Please design the moving conductor that closes one pole of a 20 A, 690 V switch. It spans two fixed contacts and opens both at once.

Work from its centre. The contacts lie 10.5 mm to each side, on rivets with 2.3 mm shanks and 5 mm heads, which grip metal 1.5 mm thick. A plastic fork holds the middle: two prongs, each 4 mm wide, with 6.4 mm between them. The fork's base pushes the bridge open and has to break a light weld. On the other face a spring with an inside diameter of 3.2 mm presses at the centre, with 4.5 N when closed, and must not wander.

Both contacts have to seat although they wear unevenly. The cell is 29.8 mm long and 11 mm high, and gets hot gas at each break. Outside it is -25 to +40 °C. Three poles in each of 50,000 switches make 150,000 a year.

A flat strip is all that two contacts in line need. It is stamped from 1.5 mm half-hard brass and silver plated, which keeps the joints to the rivets low in resistance.

The bridge is 28 x 9.4 mm, so it clears the cell by 0.9 mm at each end. That leaves 3.5 mm from rivet centre to strip end, and the 5 mm heads lie fully on metal.

Two notches, 4.5 mm long, fit over the fork's prongs and leave a waist of 6.2 mm. Its section is 6.2 x 1.5 = 9.3 mm², or 2.2 A/mm² at 20 A. The small play in the fork lets the bridge tilt until both contacts touch.

A pip 2.8 mm across is pushed 0.7 mm out of the strip by half-shearing. It centres the spring without another piece.

Closed, the spring bends the bridge with 4.5 x 21 / 4 = 24 N mm. That is under 20 MPa even if the pip's metal is ignored. The force needed to break a light weld is still to be tested.

CAD program (FreeCAD, mm):

```python
"""Bridge."""

import FreeCAD as App
import Part
from FreeCAD import Vector

STRIP = 1.5
CONTACT_X = 10.5
RIVET_HOLE = 2.3
RIVET_EDGE = 3.5
BRIDGE_W = 9.4
WAIST = 6.2
PIP_D = 2.8
PIP_H = 0.7
FOLLOWER_T = 4


def rounded_plate(l, w, r, at=(0, 0)):
    """A plate of the strip's thickness with rounded corners, centred on a place."""
    box = Part.makeBox(l, w, STRIP, Vector(at[0] - l / 2, at[1] - w / 2, 0))
    return box.makeFillet(r, [e for e in box.Edges if e.BoundBox.ZLength > STRIP / 2])


def mirrored(x, y):
    """A place and its images in both axes."""
    return sorted({(i * x, j * y) for i in (1, -1) for j in (1, -1)})


bridge = rounded_plate(BRIDGE_W, 2 * (CONTACT_X + RIVET_EDGE), 2)
cuts = [rounded_plate(4, FOLLOWER_T + 0.5, 0.4, at) for at in mirrored(WAIST / 2 + 2, 0)]
cuts += [Part.makeCylinder(RIVET_HOLE / 2, STRIP, Vector(x, y, 0)) for x, y in mirrored(0, CONTACT_X)]
bridge = bridge.cut(cuts)

# half-sheared pip that centres the spring
bridge = bridge.fuse(Part.makeCylinder(PIP_D / 2, PIP_H, Vector(0, 0, STRIP)))
bridge = bridge.cut(Part.makeCylinder(PIP_D / 2, PIP_H))

result = bridge.removeSplitter()
Part.show(result)
```
